- Bottom of a steel housing, 820 mm wide and 440 mm deep, that holds a vacuum pump and carries a switch cabinet on its walls.
- Datum: middle of the front edge, x across, y to the rear.
- The pump set weighs about 45 kg. It stands on four rubber mounts with M8 studs, 12 mm long, at x = -190 and 130, y = 98 and 302 mm.
- The housing stands on four feet, 80 mm square and 15.9 mm high, at x = ±370, y = 40 and 400 mm. An M12 floor anchor passes through each.
- Walls are welded around the edge.
- No access from below once it stands. Oil drips are possible.
- One for each machine, six a year.

The pump stands between feet 740 mm apart, and its mounts need threads that work without nuts. One thick plate solves both: 7.94 mm steel, laser-cut to 820 x 440 mm.

As a bare strip with 450 N in the middle it would sag about 1 mm, at 18 MPa. The welded walls stiffen it further, so no ribs are needed.

Four M8 holes are tapped through at the pump's mounts, with about one diameter of thread. The 12 mm studs stick out 4 mm below, inside the 15.9 mm that the feet leave. Four 14 mm holes over the feet clear the M12 anchors, whose nuts hold floor and feet down on the concrete. The plate is painted with the welded housing, and oil wipes off.

CAD program (FreeCAD, mm):

```python
"""Base floor. The origin is the middle of its underside, 220 mm behind the front edge; y runs to the rear."""

import FreeCAD as App
import Part
from FreeCAD import Vector

PLATE_8 = 7.94
CLEAR = {3: 3.4, 4: 4.5, 5: 5.5, 6: 6.6, 8: 9, 10: 11, 12: 14}  # clearance holes
BASE_WIDTH = 820
BASE_DEPTH = 440
BASE_FOOT = 80
BASE_FEET = [(side * (BASE_WIDTH - BASE_FOOT) / 2, y) for side in (-1, 1) for y in (BASE_FOOT / 2, BASE_DEPTH - BASE_FOOT / 2)]
PUMP_Y = 200
PUMP_FEET = [(x, y) for x in (-190, 130) for y in (-102, 102)]
Z = Vector(0, 0, 1)


def rod(d, length, way, points):
    """Round bars that start at the points."""
    return [Part.makeCylinder(d / 2, length, p, way) for p in points]


def drill(shape, d, depth, way, points):
    return shape.cut(rod(d, depth, way, points))


def blank(width, height, thickness, radius):
    """A flat rectangle on z = 0."""
    plate = Part.makeBox(width, height, thickness, Vector(-width / 2, -height / 2, 0))
    corners = [e for e in plate.Edges if e.BoundBox.ZLength > thickness / 2]
    return plate.makeFillet(radius, corners)


floor = blank(BASE_WIDTH, BASE_DEPTH, PLATE_8, 3)
floor = drill(floor, 8, PLATE_8, Z, [Vector(x, PUMP_Y + y - BASE_DEPTH / 2, 0) for x, y in PUMP_FEET])
floor = drill(floor, CLEAR[12], PLATE_8, Z, [Vector(x, y - BASE_DEPTH / 2, 0) for x, y in BASE_FEET])

result = floor
Part.show(result)
```
